Each arm of our spraying drone begins as a 35 mm aluminium tube, midway between two decks whose facing surfaces are 45 mm apart. Two identical holders, 52 mm apart along the tube, have to fix it there. That makes eight per aircraft and 1,600 a year.

Both decks have M3 clearance holes 21.5 mm to either side of the tube's axis, in line with the middle of each holder. At the outer holder the tube has a 4.05 mm hole in its top, which must be engaged to keep the rotor upright and the tube in place. The upper deck covers that spot afterwards.

The rotor lifts with 125 N, 478 mm beyond the outer holder. A dealer must be able to change a tube with hand tools. Expect damp and dust.

The outer holder is loaded hardest: 125 × (478 + 52) / 52 = 1.27 kN. On a 35 mm tube and a 10 mm thick holder that is under 4 MPa of bearing, so thickness is no problem and the work lies in the fastening.

I mill a 52 × 45 mm block of 6061 with a 35.1 mm bore and cut it through on one side with a 2 mm slit. On that side the upper half has a 3.4 mm hole and the lower half an M3 thread. The long screw that holds the upper deck therefore also pinches the tube, and no separate clamp screw is needed. The other side has blind threads from above and below.

An M4 thread in the top takes a set screw that enters the tube's hole. The wall there is 4.95 mm, enough to sink the screw below the deck and still hold it. The screw tightens against nothing and could wind on into the tube, where the motor's leads run, so threadlocker must keep it at its depth. A scoop of 24 mm radius in the unslit side saves weight and leaves 4.4 mm of wall.

The part in FreeCAD (millimetres):

```python
"""Root clamp. A slit ring that stands between the decks, drawn lying flat: +y is up, +z points outward along the tube. The deck screw on its +x side pinches the tube."""

import FreeCAD as App
import Part
from FreeCAD import Vector

TUBE_D = 35
SEAT_PLAY = 0.1
KEY_D = 4
TUBE_SEAT = TUBE_D + SEAT_PLAY
DECK = 22.5
CLAMP_THICK = 10
CLAMP_HALF = 26
CLAMP_SCREW = 21.5


def rod(d, start, end):
    """A round feature from one point to another."""
    way = Vector(*end) - Vector(*start)
    return Part.makeCylinder(d / 2, way.Length, Vector(*start), way)


def block(xs, ys, zs):
    return Part.makeBox(xs[1] - xs[0], ys[1] - ys[0], zs[1] - zs[0], Vector(xs[0], ys[0], zs[0]))


def socket(top, diameter, depth):
    """A bore for a tube, with a lead-in."""
    r = diameter / 2
    points = [(0, top), (r + 0.4, top), (r, top - 0.4), (r, top - depth), (0, top - depth), (0, top)]
    section = Part.Face(Part.makePolygon([Vector(x, 0, z) for x, z in points]))
    return section.revolve(Vector(0, 0, 0), Vector(0, 0, 1), 360)


piece = block((-CLAMP_HALF, CLAMP_HALF), (-DECK, DECK), (-CLAMP_THICK / 2, CLAMP_THICK / 2))
corners = [e for e in piece.Edges if e.BoundBox.ZLength > CLAMP_THICK / 2]
piece = piece.makeFillet(1.5, corners)

cuts = [
    rod(48, (-CLAMP_HALF - 20, 0, -CLAMP_THICK), (-CLAMP_HALF - 20, 0, CLAMP_THICK)),
    socket(CLAMP_THICK / 2, TUBE_SEAT, CLAMP_THICK),
    rod(KEY_D, (0, 0, 0), (0, DECK, 0)),
    rod(3.4, (CLAMP_SCREW, 0, 0), (CLAMP_SCREW, DECK, 0)),
    rod(3, (CLAMP_SCREW, 0, 0), (CLAMP_SCREW, -DECK, 0)),
]
for s in (1, -1):
    cuts.append(rod(3, (-CLAMP_SCREW, s * DECK, 0), (-CLAMP_SCREW, s * (DECK - 8.5), 0)))
    cuts.append(rod(2.5, (-CLAMP_SCREW, s * DECK, 0), (-CLAMP_SCREW, s * (DECK - 10.5), 0)))
cuts.append(block((TUBE_D / 2 - 1, CLAMP_HALF), (-1, 1), (-CLAMP_THICK, CLAMP_THICK)))

for tool in cuts:
    piece = piece.cut(tool)

result = piece.removeSplitter()
Part.show(result)
```
